Under a tilting wok lies a basin, 465 mm wide and 543 mm deep inside, with a flat floor and a 47 mm drain. The deck over it leaves an opening of 462 x 540 mm. From the front left inside corner, the drain lies 268.5 mm to the right and 285.5 mm back. Four equal panels side by side must hold back food scraps and carry a serving pan of 6 kg when full, with its base about 20 mm above the floor. Staff lift the panels out by hand at the front, where the pot's side leaves about 50 mm. They meet hot water, oil and detergent; 1,200 are needed a year.

I make each panel a shallow upturned tray of 1.5 mm stainless 304, laser-cut and folded, so the flanges are both legs and stiffeners. It measures 456 x 132.5 mm and stands 20 mm high without its lifting loop. Four leave a few millimetres round the basin's edge, and one turned on its side passes the 50 mm gap.

A plain panel would give fingers no hold: its slots are 5 mm wide, the gaps round it 1 to 5 mm, and its edges stand on the floor. So it has a loop of 4 mm stainless wire welded on top, 80 mm long across the panel and 25 mm from its right end, beside the serving pan. With 20 mm clear under the wire, the panel is 20 + 20 + 4 = 44 mm high and still passes the gap.

Twelve slots of 80 x 5 mm stop larger scraps. Together they open about 4,700 mm2, against 1,735 mm2 in the drain, so clean slots don't limit the flow.

If the flanges had plain lower edges, water under the two outer panels would have to seep out below the edges and through the corner slits. Up to 453 x 129.5 x 18.5 mm, or 1.1 litres, of dirty water could stand under each of them. So each long flange has two notches in its lower edge, 60 mm long and 5 mm high, which pass nothing that the slots hold back. They lie 100 mm to each side of the panel's middle, so those of neighbouring panels face each other on the way to the drain.

CAD program (CadQuery, mm):

```python
"""Strainer, the right way up. x counts to the right from the drain's middle, y back from the panel's own middle; the basin's floor is at z = 641.5."""

import cadquery as cq

SKIN = 1.5
BEND = 2  # inside radius of the folds
BASIN_X, BASIN_Y, BASIN_Z = (-270, 198), (68, 614), 640  # the wok swings through it and drains into it
STRAINERS, STRAINER_GAP = 4, 6  # panels narrow enough to lift out in front of the wok
STRAINER_PITCH, STRAINER_Z = (BASIN_Y[1] - BASIN_Y[0] - 2 * STRAINER_GAP) / STRAINERS, BASIN_Z + SKIN + 20
LOOP, LOOP_AT, WIRE = (80, 24), 25, 4  # lifting loop: length and height, distance from the panel's right end, and wire
NOTCH, NOTCH_PITCH = (60, 5), 200  # they let the water under a panel run to the drain


def folded(width, length, height, thickness=SKIN, radius=BEND):
    """A sheet with two flanges down to z = 0, folded along y, and a relief at each corner."""
    fold = thickness + radius
    centered = (True, True, False)
    inside = (
        cq.Workplane("XY")
        .box(width - 2 * thickness, length - 2 * fold, height - thickness, centered=centered)
        .edges("|Y and >Z")
        .fillet(radius)
    )
    flanges = (
        cq.Workplane("XY")
        .rarray(width - thickness, 1, 2, 1)
        .rect(thickness, length - 2 * (thickness + 0.2))
        .extrude(height - fold - thickness)
    )
    return (
        cq.Workplane("XY")
        .box(width, length - 2 * fold, height, centered=centered)
        .edges("|Y and >Z")
        .fillet(fold)
        .cut(inside)
        .union(flanges)
    )


def make_strainer():  # holds back scraps and carries the serving pan
    xs, top = (BASIN_X[0] + STRAINER_GAP, BASIN_X[1] - STRAINER_GAP), STRAINER_Z
    length, width, middle = xs[1] - xs[0], STRAINER_PITCH - 1, sum(xs) / 2
    floor = BASIN_Z + SKIN

    pan = (
        folded(length, width, top - floor)
        .union(folded(width, length, top - floor).rotate((0, 0, 0), (0, 0, 1), 90))
        .translate((middle, 0, floor))
    )
    slots = (
        cq.Workplane("XY", origin=(middle, 0, top - SKIN))
        .rarray(100, 40, 4, 3)
        .slot2D(80, 5)
        .extrude(SKIN)
    )
    notches = (  # through both long flanges
        cq.Workplane("XY", origin=(middle, 0, floor))
        .rarray(NOTCH_PITCH, 1, 2, 1)
        .rect(NOTCH[0], width)
        .extrude(NOTCH[1])
    )

    x, y, z = xs[1] - LOOP_AT, (LOOP[0] - WIRE) / 2, top + LOOP[1] - WIRE / 2
    bend = 2 * WIRE
    path = (
        cq.Workplane("YZ", origin=(x, 0, 0))
        .moveTo(-y, top)
        .lineTo(-y, z - bend)
        .tangentArcPoint((-y + bend, z), relative=False)
        .lineTo(y - bend, z)
        .tangentArcPoint((y, z - bend), relative=False)
        .lineTo(y, top)
    )
    loop = cq.Workplane("XY", origin=(x, -y, top)).circle(WIRE / 2).sweep(path)  # welded on

    return pan.cut(slots).cut(notches).union(loop)


result = make_strainer()
```
